Four hydraulic pipes cross the hollow side frame of a die casting cell through a window. They need one part that holds them in place and covers the window from outside.

Take the window's centre as datum. It is 32 mm wide and 130 mm high, in an 8 mm steel wall. The wall has M6 threads 80 mm above and 80 mm below the centre. The pipes are steel, 16 mm in diameter, and pass square through the wall one above the other, at 15 and 45 mm on either side of the centre.

Hoses screw onto both ends of every pipe, so the part must take the fitter's spanner and the hoses' tugging. Pipes and part go in together from outside, as one unit. Zinc dust and release-agent mist settle here. Quantity is 20 a year.

One flat plate does both jobs. It is 56 mm wide and 190 mm high, so it overlaps the window by 12 mm at each side and 30 mm at top and bottom. The longer overlap makes room for the two 6.6 mm screw holes, 160 mm apart.

The pipes pass through 16.3 mm holes and are welded in. The 0.3 mm lets them slide through, yet leaves little gap for the weld to fill. Between neighbouring holes 13.7 mm of plate remains. Once welded, the four pipes brace each other through the plate, and a spanner on one union can't turn its pipe.

I chose 5 mm S235, which welds readily to the steel pipes. The outline and all six holes are laser-cut in one go, and the corners are rounded by 5 mm. Zinc plating follows after welding, so that it covers the seams as well.

The model, in build123d:

```python
"""Pipe plate."""

from functools import cache
from build123d import *

RIGHT = (1, 0, 0)
UP = (0, 0, 1)
FLOOR = Location()
CLEAR = {3: 3.4, 4: 4.5, 5: 5.5, 6: 6.6, 8: 9, 10: 11, 12: 13.5, 16: 17.5}  # clearance holes


def span(size):
    """A size is (from, to), or a width about zero."""
    return tuple(sorted(size)) if isinstance(size, tuple) else (-size / 2, size / 2)


def both(value):
    return (-value, value)


def grid(xs, ys, zs):
    """Every combination of the coordinates; each is one number or several."""
    xs, ys, zs = [(v,) if isinstance(v, (int, float)) else v for v in (xs, ys, zs)]
    return [(x, y, z) for x in xs for y in ys for z in zs]


def facing(point, way):
    """A place whose z points along way; its y points up where it can."""
    across = Vector(UP).cross(Vector(way))
    return Plane(point, x_dir=across if across.length > 0.01 else RIGHT, z_dir=way).location


def spots(frame, points, way=UP):
    return [frame * facing(p, way) for p in (points if isinstance(points, list) else [points])]


def block(x, y, z, radius=0, along=Axis.Z, mode=Mode.ADD):
    """A box between limits; radius rounds the edges that run along one axis."""
    (x0, x1), (y0, y1), (z0, z1) = span(x), span(y), span(z)
    solid = Solid.make_box(x1 - x0, y1 - y0, z1 - z0, Plane((x0, y0, z0)))
    add(solid.fillet(radius, solid.edges().filter_by(along)) if radius else solid, mode=mode)


def boss(d, points, way, length, mode=Mode.ADD):
    with Locations(*spots(FLOOR, points, way)):
        Cylinder(d / 2, length, align=(Align.CENTER, Align.CENTER, Align.MIN), mode=mode)


def drill(d, points, way, depth):
    boss(d, points, way, depth, Mode.SUBTRACT)


PIPE_SCREWS = both(80)
PIPE = 16
PIPE_PITCH = 30


@cache
def make_pipe_plate():
    with BuildPart() as piece:
        block(56, 190, (0, 5), 5)
        drill(PIPE + 0.3, grid(0, [(k - 1.5) * PIPE_PITCH for k in range(4)], 0), UP, 5)
        drill(CLEAR[6], grid(0, PIPE_SCREWS, 0), UP, 5)
    return piece.part


result = make_pipe_plate()
```
